- Carries a small plastic roller in the edge of a saxophone key touch, so that the little finger can slide from key to key.
- Datum: the touch's outer edge, where this part goes in.
- Near cheek: 0 to 3.8 mm, bored 1.7 mm.
- Roller: 10 mm long, 1.7 mm bore, in a 10.4 mm gap.
- Far cheek: starts at 14.2 mm, tapped M1.6. It ends at 18 mm on the narrowest touch.
- Nothing may stand out of either edge.
- A finger can jab the roller with 20 N.
- Sweat; the roller must come out for cleaning with a small screwdriver.
- Four per instrument, 1,200 a year.

Since the far cheek is tapped M1.6 and the bores are 1.7 mm, plain 1.6 mm wire does everything: it is bearing and thread blank at one diameter, with 0.1 mm of play for the roller. I use drawn stainless 303 against sweat.

It is 17.5 mm long, so it ends 0.5 mm inside the narrowest touch. The last 4 mm are threaded, and 3.3 mm of that engages the far cheek. A slot 0.5 mm wide and 0.7 mm deep in the other end takes the screwdriver. There is no head, because one would stand out of the edge; thread lock keeps the axle from backing out.

With 20 N taken as a point load in the middle of the 10.4 mm gap, bending is 20 × 10.4 / 4 / 0.40 = 130 MPa. The steel yields above 200, and the roller spreads the load further.

The model, in CadQuery:

```python
"""Roller axle."""

import cadquery as cq

TUBE_D = 4
SLOT_W = 0.5
SLOT_DEEP = 0.7
AXLE_D = 1.6
AXLE_L = 17.5

slot = cq.Workplane("XY").rect(SLOT_W, TUBE_D).extrude(SLOT_DEEP)

result = cq.Workplane("XY").circle(AXLE_D / 2).extrude(AXLE_L).cut(slot)
```
